- Upright plate on each side of a tracked slope mower; it joins the frame to a track unit, its drive and the deck lift.
- Positions are y/z in mm: y rearward, z up from the ground.
- Sprocket housing at 565/174: spigot 84, four M8 on a 108 circle, at 45°.
- Seven stand-offs with 12 mm pilots: 390/175, 305/175, 100/175, -45/100, -305/100, -305/175, 478/150.
- Lift pivot sleeves, 30 mm: -476.5/315, 58.5/315.
- Gear motor at 302/380: its four bolts, 90 square, turned 38° down toward the rear, must stay reachable over 10 mm of chain adjustment.
- Body screws M5: -540/409, -304/352, 13/385, 450/492, 519/498.
- Rear box screws M6: 540/370, 540/460.
- 40 mm cross tubes end at -540/315 and 678/174; a 40 mm rail lies along z 315 from y -520 to 90.
- Worst load: 3.4 kN weight and 2.6 kN track pull.
- Mud and rain; 600 a year.

The plate ties many points together in one plane, so I laser-cut it from flat S355 and need no folds. At 5 mm it gives an M6 screw five turns of thread and an M5 six, so the body and rear box screw straight into it. Those threads are tapped in a jig.

Holes of 12.3 mm locate the stand-offs' pilots for welding. The pivot sleeves get 30.4 mm, and the sprocket housing a hole of 84.4 mm with four 9 mm bolt holes.

A 120 by 110 mm window, turned with the chain, leaves 10 mm round the axis of each of the gear motor's bolts over their whole adjustment, enough for a 13 mm socket. That serves only while the chain is off. Once on, the chain stands 6 mm in the socket's way at the two bolts nearer the sprocket, so with the hexagon heads as drawn these can't be reached to adjust it. The four bolts must become M8 socket-head screws: their 6 mm key gets past once the chain is pressed aside by half a millimetre. The lower of the two also lies behind the track's upper run, so the track has to be slackened and that run pressed down first. There is one more window, 74 by 110 mm, high at the rear. Between the lift pivots and the stand-offs the plate stays whole, because the track's load crosses there.

The lower edge drops to 76 mm round the two low stand-offs and to 86 mm under the sprocket housing. Between them it stays at 150 mm.

The part in build123d (millimetres):

```python
"""Side plate."""

from math import asin, atan2, cos, degrees, radians
from build123d import *

CLEAR = {3: 3.4, 4: 4.5, 5: 5.5, 6: 6.6, 8: 9, 10: 11, 12: 13}  # clearance holes
HOOD_SCREWS, PANEL_SCREWS, REAR_SCREWS = ((-540, 409), (-304, 352)), ((13, 385), (450, 492)), ((519, 498),)  # M5 threads for the body's panels
PLATE_T = 5
TUBE = 40
RAIL_Z = 315
PLATE_OUTLINE = ((-568, 289), (-568, 428), (-520, 428), (-470, 368), (-30, 368), (-10, 404), (36, 404), (56, 368), (176, 368), (284, 486), (306, 486), (402, 412), (428, 412), (428, 516), (590, 516),
                 (590, 275), (708, 205), (708, 143), (620, 86), (500, 86), (420, 150), (40, 150), (-20, 76), (-329, 76), (-329, 165), (-490, 289))
PLATE_WINDOWS = ((485, 415, 74, 110),)  # y, z, length, height; between rail and posts the plate stays whole, as it carries the track unit
TREAD_H = 12
CARCASS = 14
TRACK_T = TREAD_H + CARCASS
SPROCKET_R = 148
SPROCKET_Y = 565
SPROCKET_Z = TRACK_T + SPROCKET_R
BEAM_BOLTS = ((390, 175), (305, 175), (100, 175), (-45, 100), (-305, 100), (-305, 175))
STAY_BOLT = (478, 150)
HOUSING_SPIGOT = 84
HOUSING_PCD = 108
MOTOR_Y = 302
MOTOR_Z = 380
CHAIN_SLOPE = degrees(atan2(SPROCKET_Z - MOTOR_Z, SPROCKET_Y - MOTOR_Y))
GEARHEAD_BOLTS = 90
DECK_TOP = 115
BEARER_YS = (-350, 185)
PIN_Z = DECK_TOP + TUBE / 2
ARM = 220
ARM_DOWN = degrees(asin((RAIL_Z - PIN_Z) / ARM))
ARM_END = (ARM * cos(radians(ARM_DOWN)), PIN_Z - RAIL_Z)
PIVOT_YS = [y - ARM_END[0] for y in BEARER_YS]
PIVOT_D = 30
BOX_SCREWS = ((540, 370), (540, 460))
CUT = Mode.SUBTRACT


def across(x=0):
    """Sketch plane with (y, z) in it, at x."""
    return Plane.YZ.offset(x)


def outline(points, corner=0):
    """A closed outline with rounded corners; a point's third number is a radius of its own."""
    if sum(a[0] * b[1] - b[0] * a[1] for a, b in zip(points, (*points[1:], points[0]))) < 0:
        points = points[::-1]
    face = Face(Wire.make_polygon([p[:2] for p in points]))
    for x, y, radius in (p for p in points if len(p) == 3):
        face = face.fillet_2d(radius, face.vertices().sort_by_distance((x, y, 0))[:1])
    return face.fillet_2d(corner, face.vertices()) if corner else face


ON_CHAIN = Pos(MOTOR_Y, MOTOR_Z) * Rot(0, 0, CHAIN_SLOPE)  # in a (y, z) sketch: along the chain from the motor
PILOT_HOLE = 12.3

with BuildPart() as plate:
    with BuildSketch(across()):
        add(outline(PLATE_OUTLINE, 10))
        for y, z, length, height in PLATE_WINDOWS:
            with Locations((y, z)):
                RectangleRounded(length, height, 25, mode=CUT)
        with Locations(ON_CHAIN):  # reaches the gearhead's bolts
            RectangleRounded(GEARHEAD_BOLTS + 30, GEARHEAD_BOLTS + 20, 10, mode=CUT)
        with Locations((SPROCKET_Y, SPROCKET_Z)):
            Circle(HOUSING_SPIGOT / 2 + 0.2, mode=CUT)
            with PolarLocations(HOUSING_PCD / 2, 4, 45):
                Circle(CLEAR[8] / 2, mode=CUT)
        with Locations([(y, RAIL_Z) for y in PIVOT_YS]):
            Circle(PIVOT_D / 2 + 0.2, mode=CUT)
        with Locations(*HOOD_SCREWS, *PANEL_SCREWS, *REAR_SCREWS):  # M5
            Circle(2.5, mode=CUT)
        with Locations(*BOX_SCREWS):  # M6
            Circle(3, mode=CUT)
        with Locations(*BEAM_BOLTS, STAY_BOLT):  # the posts' pilots
            Circle(PILOT_HOLE / 2, mode=CUT)
    extrude(amount=PLATE_T / 2, both=True)

result = plate.part
```
